The piece holds one ISO 30 tool holder in a carousel and lets go when it is pulled away sideways. Datum: the tool's axis and the centre of its groove.

The holder's flange is 50 mm in diameter, with a 60 degree groove down to 44.3 mm and no drive slots. A disc lies 7.5 mm above the groove's centre. Its rim is 55 mm behind the tool and its M5 threads are at 62 and 72 mm, 20 mm to either side. Each thread has a seat, 7.05 mm wide and 2.1 mm deep, for a locating sleeve. Screws enter from below.

The carousel's axis is 225 mm behind the tool, and neighbours sit 22.5 degrees away on each side. A spindle nose stops 11 mm above the groove's centre.

Tools weigh 2 kg. Pushing one in may take 120 N at most, about 8,000 times. In a crash this is the piece that should break. 4,800 a year.

At 4,800 a year a mould pays, and acetal gives the spring and the low friction. The body is 15 mm thick and 64 mm wide, tapering to 56 mm at the back, where the neighbours close in.

A ridge enters the groove and carries the tool. The seat above and below it is 49.5 mm, so the arms stay pressed on the 50 mm flange. The throat spreads each arm by 1.3 mm. A flared slot, reaching 49 mm behind the tool, frees the arms to bend; I expect about 90 N and 1.1% strain, both to be tested.

Pockets open below keep the walls even, and ribs run from the back through the screw bosses to the seat. Pocket corners are rounded, since notches would start cracks.

Acetal creeps under screws, so each boss takes a pressed-in steel sleeve, 7 x 14 mm, which bears the clamping force. The mould parts along the ridge, with 1 degree of draft.

The model, in CadQuery:

```python
"""Fork. The origin is on the tool's axis, at the underside, 7.5 mm below the groove's centre."""

from math import acos, cos, radians, sin, tan
import cadquery as cq

FORK_T, FORK_W, DRAFT = 15, 64, 1
FORK_ROOT, FORK_ROOT_W, FORK_TAPER, FORK_SHOULDER, FORK_TIP = -81, 56, 20, 15, 27
SEAT_D, RIDGE_D, RIDGE_LAND, RIDGE_FLANK = 49.5, 44.1, 3.4, 30
THROAT, NOSE_R, TIP_R, RIDGE_LEAD_IN, FLANGE_LEAD_IN = 42, 7, 3, 18, 10
RELIEF_W, RELIEF_X, RELIEF_FLARE = 12, -43, 7
FORK_ROWS, FORK_HOLE_Y = (-72, -62), 20
FORK_HOLES = [(x, side * FORK_HOLE_Y) for x in FORK_ROWS for side in (-1, 1)]
FORK_DIMPLES, DIMPLE_D, DIMPLE_DEEP = [(-26, 24.5), (-6, 28.5)], 2.5, 0.6
FORK_SKIN, FORK_WALL, SEAT_WALL, FORK_RIB, BOSS_D, HEAD_SINK, HEAD_ROOM = 3, 2.5, 1.8, 2, 11, 3, 14.5
LONG_RIBS = (8, FORK_HOLE_Y)
NOSE_POCKET = [(0, 25), (18, 27), (18, 28.5)]
POCKET_R, KNEE_R, FLOOR_R = 0.8, 3, 0.5  # no notches, as the arms flex at each tool change
SLEEVE_D = 7
SLEEVE_TIGHT = 0.15


def fork_jaw(lead_in):
    """One arm's gripping edge, from the back of the seat round the nose to the lead-in."""
    reach = RIDGE_D / 2 + NOSE_R
    wrap = acos((THROAT / 2 + NOSE_R) / reach)
    lead = radians(lead_in)
    nose_x = reach * sin(wrap) + NOSE_R * sin(lead)
    nose_y = THROAT / 2 + NOSE_R - NOSE_R * cos(lead)
    return (
        cq.Workplane("XY")
        .moveTo(-RIDGE_D / 2, 0)
        .threePointArc((0, RIDGE_D / 2), (RIDGE_D / 2 * sin(wrap), RIDGE_D / 2 * cos(wrap)))
        .tangentArcPoint((nose_x, nose_y), relative=False)
        .lineTo(FORK_TIP, nose_y + (FORK_TIP - nose_x) * tan(lead))
    )


def fork_relief(wall=0):
    """The flared slot between the arms."""
    r, flare = RELIEF_W / 2 + wall, radians(RELIEF_FLARE)
    end_x, end_y = RELIEF_X - r * sin(flare), r * cos(flare)
    mouth_x, mouth_y = end_x - RELIEF_X * cos(flare), end_y - RELIEF_X * sin(flare)
    return (
        cq.Workplane("XY")
        .moveTo(mouth_x, mouth_y)
        .lineTo(end_x, end_y)
        .threePointArc((RELIEF_X - r, 0), (end_x, -end_y))
        .lineTo(mouth_x, -mouth_y)
        .close()
        .val()
    )


def fork_cores():
    """The pockets that keep the walls even, open below; the ribs run from the heel through the bosses to the seat."""
    inner, back = FORK_W / 2 - FORK_WALL, FORK_ROOT + FORK_WALL
    side = [*NOSE_POCKET, (FORK_SHOULDER - 1, inner),
            (FORK_ROOT + FORK_TAPER, inner), (back, FORK_ROOT_W / 2 - FORK_WALL + 0.4)]
    pockets = (
        cq.Sketch()
        .polygon(side + [(x, -y) for x, y in reversed(side)] + side[:1])
        .push([(FORK_ROOT / 2, s * y) for y in LONG_RIBS for s in (-1, 1)])
        .rect(-FORK_ROOT, FORK_RIB, mode="s")
        .reset()
        .push([(FORK_ROWS[0] - BOSS_D / 2, s * FORK_HOLE_Y) for s in (-1, 1)])  # the rear boss is joined to the heel
        .rect(BOSS_D, BOSS_D / 2, mode="s")
        .reset()
        .push([(FORK_ROWS[1], 0)])
        .rect(FORK_RIB, FORK_W, mode="s")
        .reset()
        .push(FORK_HOLES)
        .circle(BOSS_D / 2, mode="s")
        .reset()
        .circle(SEAT_D / 2 + SEAT_WALL, mode="s")
        .face(fork_relief(FORK_WALL), mode="s")
        .clean()
    )

    def is_knee(v):  # where the slot's walls meet the seat's
        return v.X > -SEAT_D / 2 and abs(v.Y) < RELIEF_W

    rounded = []
    for pocket in pockets:
        pocket = pocket.fillet2D(POCKET_R, [v for v in pocket.Vertices() if not is_knee(v)])
        knees = [v for v in pocket.Vertices() if is_knee(v)]
        rounded.append(pocket.fillet2D(KNEE_R, knees) if knees else pocket)
    cores = (
        cq.Workplane("XY")
        .newObject(rounded)
        .extrude(FORK_T - FORK_SKIN, taper=DRAFT)
        .faces(">Z").edges().fillet(FLOOR_R)
    )
    heads = (  # the screws' heads are sunk
        cq.Workplane("XY")
        .pushPoints([(sum(FORK_ROWS) / 2, s * FORK_HOLE_Y) for s in (-1, 1)])
        .slot2D(FORK_ROWS[1] - FORK_ROWS[0] + HEAD_ROOM, HEAD_ROOM)
        .extrude(HEAD_SINK, taper=DRAFT)
        .faces(">Z").edges().fillet(POCKET_R)
    )
    return cores.union(heads)


parting = cq.Workplane("XY", origin=(0, 0, FORK_T / 2))
flank, lean = tan(radians(RIDGE_FLANK)), tan(radians(DRAFT))

outline = (
    fork_jaw(RIDGE_LEAD_IN)
    .lineTo(FORK_SHOULDER, FORK_W / 2)
    .lineTo(FORK_ROOT + FORK_TAPER, FORK_W / 2)
    .lineTo(FORK_ROOT, FORK_ROOT_W / 2)
    .lineTo(FORK_ROOT, 0)
    .mirrorX()
    .val()
)
outline = outline.fillet2D(TIP_R, [v for v in outline.Vertices() if abs(v.Y) > SEAT_D / 2])
profile = cq.Sketch().face(outline).face(fork_relief(), mode="s").clean()

# room for the flange above the ridge
step = (SEAT_D - RIDGE_D) / 2
room = (
    cq.Workplane("XZ", origin=(-RIDGE_D / 2, 0, (FORK_T + RIDGE_LAND) / 2))
    .polyline([(1, -flank), (1, FORK_T), (-step - FORK_T * lean, FORK_T), (-step, step * flank)])
    .close()
    .sweep(fork_jaw(FLANGE_LEAD_IN).wire(), transition="transformed")
)

fork = (
    parting.placeSketch(profile)
    .extrude(FORK_T / 2, taper=DRAFT)
    .cut(room)
    .cut(room.mirror("XZ"))
    .mirror("XY", (0, 0, FORK_T / 2), union=True)
    .cut(fork_cores())
)
fork = (
    fork.copyWorkplane(cq.Workplane("XY", origin=(0, 0, FORK_T)))
    .pushPoints(FORK_HOLES)
    .hole(SLEEVE_D - SLEEVE_TIGHT)
    .pushPoints([(x, side * y) for x, y in FORK_DIMPLES for side in (-1, 1)])
    .hole(DIMPLE_D, DIMPLE_DEEP)
)

result = fork
```
